Close the rear of the lift tower on a laboratory sample changer, so that the lift can still be reached for service. The opening in the tower's sheet cover is 101.6 mm wide and 354.8 mm high, standing on the deck. The part should lie flush with the cover's rear edge; its seats are 1.2 mm inside that edge.

Datum: deck's top, tower's centre line. M4 threads wait at these places:
- in small angles welded to the cover, x ±40.8, at heights 40, 200 and 325 mm, each up to 0.6 mm out of place;
- in the lift's machined spine, x ±22, at heights 40 and 200 mm;
- in the spine for a cable chain's bracket, which sits outside this part, x ±16, height 243 mm.

The spine takes the chain's pull. Splashes are possible. One per machine, 100 a year.

This is a cover that carries nothing, so a flat laser-cut sheet with powder coating is enough. The seats lie 1.2 mm inside the edge, and 1.2 mm sheet therefore ends flush. I choose 5052 aluminium, which won't rust where splashes reach a scratched edge.

The outline is 100.4 × 353.6 mm, which leaves a 0.6 mm gap all round. The corners have a 1 mm radius.

All twelve holes are 5.5 mm for M4 screws. That allows 0.75 mm in any direction, more than the 0.6 mm by which the welded angles may stray. One hole size also keeps the cutting simple.

Six screws hold the plate to the cover and four to the spine, so the plate ties the thin cover to the stiff part of the tower. The chain's two screws pass through into the spine and only clamp the sheet between bracket and spine.

The part in FreeCAD (millimetres):

```python
"""Tower back. Drawn flat: x across the tower, y up from the bench."""

import FreeCAD as App
import Part
from FreeCAD import Vector

SHEET = 1.2
DECK_Z = 165
LUG_HOLE = 10
TOWER_W = 104
TOWER_H = 356
TOWER_LUGS, BACK_GAP = (205, 365, 490), 0.6
BACK_SCREWS = [(y, z) for y in (-22, 22) for z in TOWER_LUGS[:2]]
CHAIN_Z = 420
CHAIN_SCREWS = [(y, CHAIN_Z - 12) for y in (-16, 16)]
WIDE = {3: 4.5, 4: 5.5}
LUG_SCREWS = [(s * (TOWER_W / 2 - SHEET - LUG_HOLE), z) for s in (-1, 1) for z in TOWER_LUGS]

width = TOWER_W - 2 * (SHEET + BACK_GAP)
height = TOWER_H - SHEET - 2 * BACK_GAP
back = Part.makeBox(width, height, SHEET, Vector(-width / 2, DECK_Z + BACK_GAP, 0))
corners = [e for e in back.Edges if e.BoundBox.ZLength > SHEET / 2]
back = back.makeFillet(1, corners)

holes = [
    Part.makeCylinder(WIDE[4] / 2, SHEET + 2, Vector(x, y, -1))
    for x, y in LUG_SCREWS + BACK_SCREWS + CHAIN_SCREWS
]
back = back.cut(holes)

result = back
Part.show(result)
```
